Please design the cover of a weighted base that carries a laboratory meter and a swinging electrode arm. We need 8,000 a year.

Datum: base centre at bench level, x right, y rearward. The cover is fixed on two stacked 5 mm steel ellipses, 200 × 132 mm, lying 1.5 to 11.5 mm up. At x −40 and 58, y ±20, the upper plate has 6.8 mm holes, the lower 10.5 mm.

The meter's underside is 15 mm up. Its two rear feet, 10 mm across, rest at x ±38, y 34, 13.5 mm up, and must stay put.

The arm's foot turns at x 84 on a face 15 mm up. It has an 8 mm pin and, in line with the arm, two opposite pegs 5 mm across and 2 mm long at 8.5 mm radius. The arm swings from front to right, 90° and no further. Springs under the upper plate pull it down with 150 N, against 1.6 N·m of tilt. Spills are wiped off.

The cover must grip the upper plate, locate the meter and give the arm a bearing face with stops. One ABS injection moulding does all of it and stands a damp cloth.

The dome is 212 × 144 mm with 2 mm walls. Its rim ends 2 mm above the bench, so it carries no weight while the base stands level. The ceiling lies 1 mm above the steel; ribs and pads fill that gap and pass loads into the plate.

Four 6 mm bosses enter the upper plate's holes and stop 0.3 mm short of its underside. A screw's washer therefore clamps the plate, not the boss, and sits inside the lower plate's wider hole. The screws alone don't hold the lower plate: its 0.8 kg would stay behind or fall when the base is lifted by its cover. Nor can the same screws go in from under it, as a head and washer take 3.2 mm and the plate lies 1.5 mm above the bench; countersunk ones would need sinks in the lower plate and tapped holes in the upper. So before the cover is screwed on, the two plates are degreased and glued face to face with four 20 mm spots of epoxy, clear of the holes. Their edges are set flush, so that the washers still enter the wider holes. The lower plate's 8 N on 1,257 mm² of glue is only 0.006 N/mm².

The arm's face is 26 mm across. The springs hold it down with 150 N × 13 mm = 1.95 N·m, more than the 1.6 N·m of tilt. The pegs run in two arc grooves, 5.4 mm wide and 2.2 mm deep, whose ends stop the swing. Dimples 1 mm deep and 10.4 mm across at the mouth keep the meter's feet in place.

The part in CadQuery (millimetres):

```python
"""Base cover."""

import math

import cadquery as cq

PILOT, BOSS_D = 2.3, 6  # for ST2.9 screws
FOOT_H = 1.5
REAR_FEET = (38, 162)
BASE_L, BASE_W, BASE_TOP, BASE_RIM, BASE_Y = 212, 144, 14.5, 2, 128
BASE_EDGE, BASE_FLAT, BASE_FALL = 7, 26, 0.5
BASE_WALL = 2
WEIGHT_T = 5
DIMPLE_D, DIMPLE_H = 10.4, 1  # locate the meter's rear feet
WEIGHT_SCREWS = [(x, y) for x in (-40, 58) for y in (-20, 20)]  # hold the upper plate; the lower one is glued to it
SWIVEL_X, SWIVEL_Z, SWIVEL_D, SEAT_D = 84, BASE_TOP + 0.5, 8, 26  # far enough out for the arm to swing past the meter
SWING_MAX = 90
PEG_D, PEG_R, PEG_H = 5, 8.5, 2  # swivel stops
SCREW_SEAT, WEIGHT_TOP = FOOT_H + WEIGHT_T, FOOT_H + 2 * WEIGHT_T


def base_dome(inset):
    radius, top, edge = BASE_L / 2 - inset, BASE_TOP - inset, BASE_EDGE - inset
    rim = cq.Vector(radius, BASE_RIM)
    corner = cq.Vector(radius - 0.3, top - BASE_FALL * 1.3)
    flat = cq.Vector(BASE_L / 2 - BASE_FLAT, top)

    # rounded corner between the side and the sloping top
    to_rim, to_flat = (rim - corner).normalized(), (flat - corner).normalized()
    half_angle = to_rim.getAngle(to_flat) / 2
    reach = edge / math.tan(half_angle)
    arc_start, arc_end = corner + to_rim * reach, corner + to_flat * reach
    arc_middle = corner + (to_rim + to_flat).normalized() * (edge / math.sin(half_angle) - edge)

    dome = (
        cq.Workplane("XZ")
        .moveTo(0, BASE_RIM)
        .lineTo(rim.x, rim.y)
        .lineTo(arc_start.x, arc_start.y)
        .threePointArc((arc_middle.x, arc_middle.y), (arc_end.x, arc_end.y))
        .lineTo(flat.x, flat.y)
        .lineTo(0, top)
        .close()
        .revolve(360, (0, 0, 0), (0, 1, 0))
    )
    squash = cq.Matrix([
        [1, 0, 0, 0],
        [0, (BASE_W / 2 - inset) / radius, 0, 0],
        [0, 0, 1, 0],
    ])
    return cq.Workplane(obj=dome.val().transformGeometry(squash))


def polar(radius, degrees):
    angle = math.radians(degrees)
    return radius * math.cos(angle), radius * math.sin(angle)


under, boss_end = BASE_TOP - BASE_WALL, SCREW_SEAT + 0.3
dimples = [(s * REAR_FEET[0], REAR_FEET[1] - BASE_Y) for s in (-1, 1)]
stop_lag = 1.3  # degrees that the peg's play adds at each end of its groove

cover = base_dome(0).cut(base_dome(BASE_WALL))
cover = cover.union(
    cq.Solid.makeCone(SEAT_D / 2 + 0.1, SEAT_D / 2, SWIVEL_Z - WEIGHT_TOP, cq.Vector(SWIVEL_X, 0, WEIGHT_TOP))
)

# lands on the weight
land_h = under - WEIGHT_TOP + 0.3
lands = (
    cq.Workplane("XY", origin=(0, 0, WEIGHT_TOP))
    .rect(BASE_L / 2, 1.3)
    .extrude(land_h)
    .rarray(2 * REAR_FEET[0] - 24, 1, 2, 1)
    .rect(1.3, BASE_W * 0.65)
    .extrude(land_h)
    .pushPoints(WEIGHT_SCREWS)
    .circle(BOSS_D / 2 + 1.2)
    .extrude(land_h)
    .pushPoints(dimples)
    .circle(DIMPLE_D / 2 + 1)
    .extrude(land_h)
)
cover = cover.union(lands)

for x, y in dimples:
    cover = cover.cut(
        cq.Solid.makeCone(DIMPLE_D / 2 - 0.5, DIMPLE_D / 2, DIMPLE_H, cq.Vector(x, y, BASE_TOP - DIMPLE_H))
    )

for x, y in WEIGHT_SCREWS:
    cover = cover.union(
        cq.Solid.makeCone(BOSS_D / 2 - 0.1, BOSS_D / 2, WEIGHT_TOP - boss_end, cq.Vector(x, y, boss_end))
    )
cover = cover.cut(
    cq.Workplane("XY", origin=(0, 0, boss_end))
    .pushPoints(WEIGHT_SCREWS)
    .circle(PILOT / 2)
    .extrude(BASE_TOP - 1.3 - boss_end)
)

cover = cover.cut(
    cq.Workplane("XY", origin=(SWIVEL_X, 0, 0)).circle(SWIVEL_D / 2 + 0.1).extrude(SWIVEL_Z)
)

# grooves for the stop pegs
inner, outer = PEG_R - (PEG_D + 0.4) / 2, PEG_R + (PEG_D + 0.4) / 2
for start in (90, 270):
    first, middle, last = start + stop_lag, start + SWING_MAX / 2, start + SWING_MAX - stop_lag
    groove = (
        cq.Workplane("XY", origin=(SWIVEL_X, 0, SWIVEL_Z))
        .moveTo(*polar(inner, first))
        .threePointArc(polar(inner, middle), polar(inner, last))
        .tangentArcPoint(polar(outer, last), relative=False)
        .threePointArc(polar(outer, middle), polar(outer, first))
        .tangentArcPoint(polar(inner, first), relative=False)
        .close()
        .extrude(-PEG_H - 0.2)
    )
    cover = cover.cut(groove)

result = cover
```
